Pupils put up to 0.5 kg on top of a small robot car, and this part carries it. It rests on two upright plates, each 92 mm wide and 2.5 mm thick, centred at y −35.25 and y 90.75 (mm from the car's middle, rearward positive; x is positive to the car's left). Each has two tabs at x ±31, 10 mm wide and 2.5 mm high, and trapped M3 nuts at x ±40.5 for screws from above.

An Arduino Mega must also screw on with M3, its holes at (−28, −1.7), (20.3, −0.5), (−22.9, 50.3), (5.1, 50.3), (−28, 80.8) and (20.3, 74.5). The sides of the cabin below stay open, so nothing else supports it. Dry classrooms; 1,000 a year.

The span is 126 mm between the two uprights. With 5 N in the middle the moment is 5 × 126/4 = 158 N mm. A flat plate 92 mm wide and 2.5 mm thick has a modulus of 96 mm³, so the stress is 1.6 MPa and the sag about 0.6 mm. Ribs or folded edges aren't needed, and laser-cut acrylic does the job.

The plate is 132.5 mm long and overhangs both uprights by 2 mm. Slots of 10.3 × 2.8 mm take the tabs, which end flush with the top, and four 3.2 mm holes take the corner screws.

The controller's six fixings are slots 3.2 mm wide and 5 mm long, set along the car, so each screw can shift 0.9 mm either way. None lies at mid-span, where the bending is greatest.

Seen from above, though, the six places asked for are the mirror image of the Mega's holes: slots there alone take it only under the roof, with its components facing down. Face up on top and lined up with the front two slots, it would miss the middle two by 10 mm. So the plate has a second set of six, at the same y and the opposite x, 28 for −28 and so on, which takes the board on top, face up. The narrowest web between two slots is 4.5 mm, and the plate is now the same left and right, so either face may lie up.

The part in CadQuery (millimetres):

```python
"""Roof."""

import cadquery as cq

BODY_W, BODY_L, SHEET = 92, 188, 2.5
SCREEN_Y = -36.5  # front face of the front upright
LEDGE = 2  # by which the flat plates overhang the upright ones
CORNER_R = 0.8
TAB_W, TAB_X, TAB_PLAY = 10, 31, 0.3
SCREW_X, SCREW_HOLE = 40.5, 3.2
MEGA_HOLES = [(2.54, 13.97), (50.8, 15.24), (7.62, 66.04), (35.56, 66.04), (2.54, 96.52), (50.8, 90.17)]  # Arduino Mega
MEGA_CORNER, ROOF_SLOT_L = (-30.5, -15.7), 5
END_Y = BODY_L / 2 - LEDGE - SHEET / 2  # middle of the rear upright
SCREEN_MID = SCREEN_Y + SHEET / 2
SIDES = (-1, 1)


def pair(x, y=0):
    """Two places, left and right of the middle."""
    return [(s * x, y) for s in SIDES]


def mortises(plate, *rows):
    """Slots for a plate's two tabs and holes for its two screws, at each y."""
    for y in rows:
        plate = (
            plate.faces(">Z").workplane(origin=(0, 0, 0))
            .pushPoints(pair(TAB_X, y)).rect(TAB_W + TAB_PLAY, SHEET + TAB_PLAY).cutThruAll()
            .pushPoints(pair(SCREW_X, y)).hole(SCREW_HOLE)
        )
    return plate


roof = (
    cq.Workplane("XY", origin=(0, SCREEN_Y - LEDGE, 0))
    .box(BODY_W, BODY_L / 2 - SCREEN_Y + LEDGE, SHEET, centered=(True, False, False))
    .edges("|Z").fillet(CORNER_R)
)
roof = mortises(roof, SCREEN_MID, END_Y)
# two sets, left and right: one takes the board under the roof, its mirror image takes it face up on top
roof = (
    roof.faces(">Z").workplane(origin=(0, 0, 0))
    .pushPoints([place for x, y in MEGA_HOLES for place in pair(MEGA_CORNER[0] + x, MEGA_CORNER[1] + y)])
    .slot2D(ROOF_SLOT_L, SCREW_HOLE, 90)
    .cutThruAll()
)

result = roof
```
